- Encloses the rear of a robot's steered front frame and holds the ends of its springy bumper hoop.
- Datum: the steering axis at floor level; u forward, v left.
- Hoop: 95 mm high, from 20 to 115 mm up. Its ends lie inside the band with outer faces at v = ±329, from u = -60 forward. Four M6 screws an end, at u = -43 and -7, heights 40 and 95.
- Frame floor: 5 mm plate, underside at 25 mm, cut to suit the band.
- A 50 mm square beam, which also stands on a foot on the floor plate, crosses the band's top edge near u = -72, v = -331, at 45 degrees. An end stop pushes it sideways with about 4 kN.
- A 6 mm rib, 30 to 100 mm up, meets the band's inside at u = -99 on that side.
- The frame swings 105 degrees. A fixed wall stands 428 mm behind the axis.
- 300 a year.

What decides the shape is the wall behind. A square-cornered band with its rear at u = -330 would reach 469 mm from the axis and strike the wall at 428. With corners of 270 mm radius the farthest point is 357 mm out, and the frame swings free.

I cut a strip 95 mm high from 4 mm S235 by laser, with its eight 6.6 mm holes, and roll the two corners. The straight sides run on to u = 10, so the hoop's ends lie flat against them over 70 mm.

The band is welded to the floor plate round the rear, up to the hoop's ends. A 4 mm wall would not take the beam's side push alone. The rib backs it up to 100 mm height, which leaves only 15 mm free under the beam, and the beam's own foot shares the load.

CAD program (CadQuery, mm):

```python
"""Steering band."""

import cadquery as cq

HALF = 360
SKIRT_T = 4
HOOP_Z, HOOP_H, HOOP_HALF, HOOP_REAR, HOOP_R, HOOP_LAP = 20, 95, 333, -330, 270, (-60, 10)
BUMPER_SCREWS = [(u, z) for u in (-43, -7) for z in (40, 95)]
CLEAR = {3: 3.4, 4: 4.5, 5: 5.5, 6: 6.6, 8: 9, 10: 11, 12: 13.5, 16: 17.5}


def hoop(inset):
    """A block with rounded rear corners, set in from the band's outer face."""
    rear = HOOP_REAR + inset
    return (
        cq.Workplane("XY", origin=(rear, 0, HOOP_Z))
        .box(HOOP_LAP[1] - rear, 2 * (HOOP_HALF - inset), HOOP_H, centered=(False, True, False))
        .edges("|Z and <X")
        .fillet(HOOP_R - inset)
    )


screw_holes = (
    cq.Workplane("XZ")
    .pushPoints(BUMPER_SCREWS)
    .circle(CLEAR[6] / 2)
    .extrude(HALF, both=True)
)

result = hoop(0).cut(hoop(SKIRT_T)).cut(screw_holes)
```
